- Bracket that holds the rear end of a plow strut above a vehicle's frame link.
- It stands on a steel plate 192 long and 60 wide, fixed to the link. Datum: the plate's top face, rear end and outer edge.
- The strut's ball joint sits on a stud with a 20.04 mm shank, 25 long, pressed into the bracket. The stud's axis is upright, 33 mm from the rear end and 24 mm from the outer edge.
- The stud's collar rests 63.9 mm above the plate, and the ball's centre is 77.4 mm above it.
- Load: 12.75 kN push, level, at up to 42° to the plate's length.
- Sludge, hosing. Four a year.

At 42° the strut pushes sideways with about 8.5 kN, 77 mm above the plate. That makes the bracket's thickness the size that matters. S355 plate of 31.75 mm gives the 163 mm base a section of 27,400 mm³, and 660 N·m there is about 24 MPa.

The thickness also leaves 5.9 mm of steel on each side of the 20 mm stud hole. The hole is reamed after welding, since heat would spoil a press fit, and goes 27 mm deep so the stud's collar seats before its end does.

Seen from the side, the bracket is a steep post at the stud with a long slope running forward. That slope takes the push along the link into the plate and lengthens the weld. The base stays inside the plate's edges all round, by 8 mm at least, which leaves room for fillets. Stress at the flank's 36 mm hole is about 30 MPa. The outline is milled, then painted with the link.

CAD program (FreeCAD, mm):

```python
"""Strut horn.

x runs forward from the pin at the link's rear end, y up from the link's axis, z across from the middle of the horn's thickness.
The plate's top face lies at y = 47.63, its rear end at x = 73, and its outer edge 24 from z = 0.
"""

import FreeCAD as App
import Part
from FreeCAD import Vector

UP = Vector(0, 0, 1)
PY = Vector(0, 1, 0)
T10 = 9.53
T32 = 31.75
AXIS_Z = 145  # the link's axis, above the floor
TUBE_H = 76.2
HORN_X, HORN_BASE, HORN_TOP = 106, (82, 245), (88, 128)
HORN_Z = TUBE_H / 2 + T10
STRUT_Z = 270
BALL_W = 21
STUD_D = 20
STUD_L = 25
STUD_COLLAR = (26, 3)
STUD_Z = STRUT_Z - BALL_W / 2 - STUD_COLLAR[1]


def drill(shape, points, d, depth, way=UP):
    """Plain holes into the face that looks along the way."""
    return shape.cut([Part.makeCylinder(d / 2, depth, p, -way) for p in points])


top = STUD_Z - AXIS_Z
corners = [(HORN_BASE[0], HORN_Z), (HORN_BASE[1], HORN_Z), (HORN_BASE[1], HORN_Z + 8), (HORN_TOP[1], top), (HORN_TOP[0], top)]
outline = Part.makePolygon([Vector(x, y, -T32 / 2) for x, y in corners + corners[:1]])
horn = Part.Face(outline).extrude(Vector(0, 0, T32))

# the two top corners, along the horn's thickness
top_edges = [e for e in horn.Edges if abs(e.CenterOfMass.y - top) < 0.01 and abs(e.CenterOfMass.z) < 0.01]
horn = horn.makeFillet(6, top_edges)

horn = drill(horn, [Vector(145, HORN_Z + 26, T32 / 2)], 36, T32)
horn = drill(horn, [Vector(HORN_X, top, 0)], STUD_D, STUD_L + 2, PY)

result = horn
Part.show(result)
```
